The hull of our inspection drone is a plastic channel, open below. When the aircraft yaws, the front arms twist it against the rear arms with about 7 N m, and the opening racks out of square. Design the part that stops this.

Datum: the middle of the opening, at the level of four flat seats that face down.

- Each seat has two M3 threaded inserts, at x = ±96.2 and y = ±29.5 and ±37.
- Cross ribs limit the length at x = ±101.5.
- Nothing may rise above the seats between them; tie rods pass 2 mm higher.
- Below the seats there are 4 mm, screw heads included.
- Thin cables rise through this plane near x = 60, y = 7 and x = 79, y = 15.

It sits inside a closed cover. We need 20,000 a year.

Racking lengthens one diagonal of the opening and shortens the other, so the metal belongs on the diagonals. I make a flat X that joins all four seats.

It is stamped from 2 mm aluminium 5052-H32: one stroke pierces and blanks it, and at 20,000 a year the die pays. With a low M3 button head of 1.65 mm, the stack is 3.65 mm of the 4 mm allowed.

The X is 202.4 mm long, which leaves 0.3 mm at each rib. Its feet are 19 mm wide and take two screws each, 7.5 mm apart, so a foot cannot swivel about a single screw. The holes are 3.4 mm, 5 mm from the end edge.

The arms meet in a waist about 14 mm wide, with a 20 mm radius in the long inner corners, where stress would gather. The open triangle between the front arms lets both cables through.

CAD program (build123d, mm):

```python
"""Frame brace. Origin in the middle of its underside, 2 mm below the seats; its top face meets them."""

import math
from build123d import *

ADD = Mode.ADD
CUT = Mode.SUBTRACT
SIDES = (1, -1)
M3_CLEAR = 3.4
FRAME_TIES, FRAME_TIE = (106, -107), (10, 2.4)  # the hull's cross ribs: their middles, from the hull's own origin, then their width and height
BRACE_T = 2
BRACE_PLAY = 0.3
BRACE_HALF = (FRAME_TIES[0] - FRAME_TIES[1] - FRAME_TIE[0]) / 2 - BRACE_PLAY
BRACE_END, BRACE_WAIST, BRACE_EDGE = (25.5, 44.5), (15, 5.5), 5
BRACE_HOLES = [(u * (BRACE_HALF - BRACE_EDGE), v * y) for u in SIDES for v in SIDES for y in (29.5, 37)]


def neighbours(corners):
    """Each corner with its radius, and the directions of the sides that come and go."""
    points = [Vector(*c[:2]) for c in corners]
    for k, p in enumerate(points):
        yield p, (*corners[k], 0)[2], (p - points[k - 1]).normalized(), (points[(k + 1) % len(points)] - p).normalized()


def outline(corners, plane=Plane.XY):
    """The sketch of a polygon whose corners each have their own radius."""
    arcs = []
    for p, r, a, b in neighbours(corners):
        half = math.radians(a.get_angle(b)) / 2
        arcs.append([p - a * r * math.tan(half), p + (b - a).normalized() * r * (1 / math.cos(half) - 1), p + b * r * math.tan(half)] if r else [p])
    edges = []
    for arc, following in zip(arcs, arcs[1:] + arcs[:1]):
        if len(arc) == 3:
            edges.append(Edge.make_three_point_arc(*arc))
        edges.append(Edge.make_line(arc[-1], following[0]))
    return plane * Face(Wire(edges))


def prism(corners, start, end, mode=ADD, plane=Plane.XY):
    return extrude(outline(corners, plane.offset(start)), end - start, dir=plane.z_dir, mode=mode)


def rounds(places, d, start, end, plane=Plane.XY, slope=0):
    """Round pins of diameter d at start, which widen by slope toward end."""
    length, way = abs(end - start), plane.z_dir * math.copysign(1, end - start)
    seats = [Plane(plane.from_local_coords((x, y, start)), plane.x_dir * 0.8 + plane.y_dir * 0.6, way) for x, y in places]
    return [Solid.make_cone(d / 2, d / 2 + slope * length, length, s) if slope else Solid.make_cylinder(d / 2, length, s) for s in seats]


def holes(places, d, start, end, plane=Plane.XY, slope=0):
    add(rounds(places, d, start, end, plane, slope), mode=CUT)


BRACE_ARM = [(BRACE_HALF, y, 3) for y in BRACE_END]
BRACE_OUTLINE = [(s * x, s * y, r) for s in SIDES for x, y, r in ((BRACE_WAIST[0], 0, 3), *BRACE_ARM, (0, BRACE_WAIST[1], 20), *[(-x, y, r) for x, y, r in reversed(BRACE_ARM)])]

with BuildPart() as brace:
    prism(BRACE_OUTLINE, 0, BRACE_T)
    holes(BRACE_HOLES, M3_CLEAR, 0, BRACE_T)

result = brace.part
```
